A small electric actuator that pulls the throttle cable has to stand upright on a mower's deck, beside the engine. The actuator weighs 350 g, is 86 mm wide and bolts flat against a vertical face with two M6 screws, 56 mm apart and 93 mm above the deck. It reaches 32 mm above those screws. In the deck, two M6 threads, also 56 mm apart, lie 24 mm behind that face. The single-cylinder engine runs at 2,250 rpm, so the deck shakes at 37.5 Hz. Rain and clippings fall on the part. Each machine has one, and 300 machines are built a year.

Shaking decides this part, since the actuator's weight and the cable's pull are small. An angle with one fold puts the upright face and the foot in one piece of sheet.

In 3 mm S235, 116 mm wide, the upright and foot together would give about 110 N/mm at the actuator's screws. With an effective 0.5 kg that is √(110,000 ÷ 0.5) ÷ 2π = 75 Hz, well above the engine's 37.5 Hz. But it is exactly the engine's second order, 2 × 37.5 = 75 Hz, so the bracket would resonate. Its sheet is therefore 6 mm thick, and the mower's designer is asked to make all four screws 4 mm longer to suit: M6 x 16 into the deck and M6 x 20 into the actuator. The 6 mm sheet gives about 880 N/mm and, with an effective 0.7 kg, √(880,000 ÷ 0.7) ÷ 2π = 178 Hz. 4 mm wouldn't do: its 109 Hz lies beside the third order, 112.5 Hz, which combustion and the piston's inertia both put into the engine's torque. Weaker orders lie higher up, and the deck's own sheet gives a little, so the bracket must still be tested on a running machine. In 2 mm sheet it would fall to about 43 Hz, too close to the engine.

The upright is 125 mm high, so it backs the whole actuator, and its top corners are rounded to 8 mm. The foot is 40 mm deep and leaves 16 mm behind the screws' centres. All four holes are 6.6 mm. Laser and press brake need no special tool.

The model, in FreeCAD:

```python
"""Throttle bracket."""

from math import sqrt

import FreeCAD as App
import Part
from FreeCAD import Vector

CLEAR = {3: 3.4, 4: 4.5, 5: 5.5, 6: 6.6, 8: 9, 10: 11, 12: 13, 16: 17}  # clearance holes by thread
DECK_X = 97
DECK_Z = 197
THROTTLE_AT, THROTTLE_T, THROTTLE_HOLES = (-162, -226, 290), 6, 56  # sheet of 3 or 4 would resonate with the engine's second or third order

THROTTLE_BOLTS = [(THROTTLE_AT[0] - DECK_X + k * THROTTLE_HOLES / 2, THROTTLE_AT[1] + 24) for k in (-1, 1)]


def make_throttle_bracket():
    """Its upright face lies on y = 0."""
    rise = THROTTLE_AT[2] - DECK_Z
    top = rise + 32
    t = r = THROTTLE_T  # sheet thickness and inside bend radius
    c = r + t  # the bend's centre is at y = z = c
    outer = c - (r + t) * sqrt(0.5)
    inner = c - r * sqrt(0.5)

    def point(y, z):
        return Vector(-58, y, z)

    section = [
        Part.LineSegment(point(0, top), point(0, c)),
        Part.Arc(point(0, c), point(outer, outer), point(c, 0)),
        Part.LineSegment(point(c, 0), point(40, 0)),
        Part.LineSegment(point(40, 0), point(40, t)),
        Part.LineSegment(point(40, t), point(c, t)),
        Part.Arc(point(c, t), point(inner, inner), point(t, c)),
        Part.LineSegment(point(t, c), point(t, top)),
        Part.LineSegment(point(t, top), point(0, top)),
    ]
    wire = Part.Wire([curve.toShape() for curve in section])
    bracket = Part.Face(wire).extrude(Vector(2 * 58, 0, 0))

    corners = [e for e in bracket.Edges
               if abs(e.CenterOfMass.z - top) < 1e-3 and abs(abs(e.CenterOfMass.x) - 58) < 1e-3]
    bracket = bracket.makeFillet(8, corners)

    holes = [Part.makeCylinder(CLEAR[6] / 2, t + 2, Vector(x + DECK_X - THROTTLE_AT[0], y - THROTTLE_AT[1], -1))
             for x, y in THROTTLE_BOLTS]
    holes += [Part.makeCylinder(CLEAR[6] / 2, t + 2, Vector(k * THROTTLE_HOLES / 2, -1, rise), Vector(0, 1, 0))
              for k in (-1, 1)]
    return bracket.cut(holes)


result = make_throttle_bracket()
Part.show(result)
```
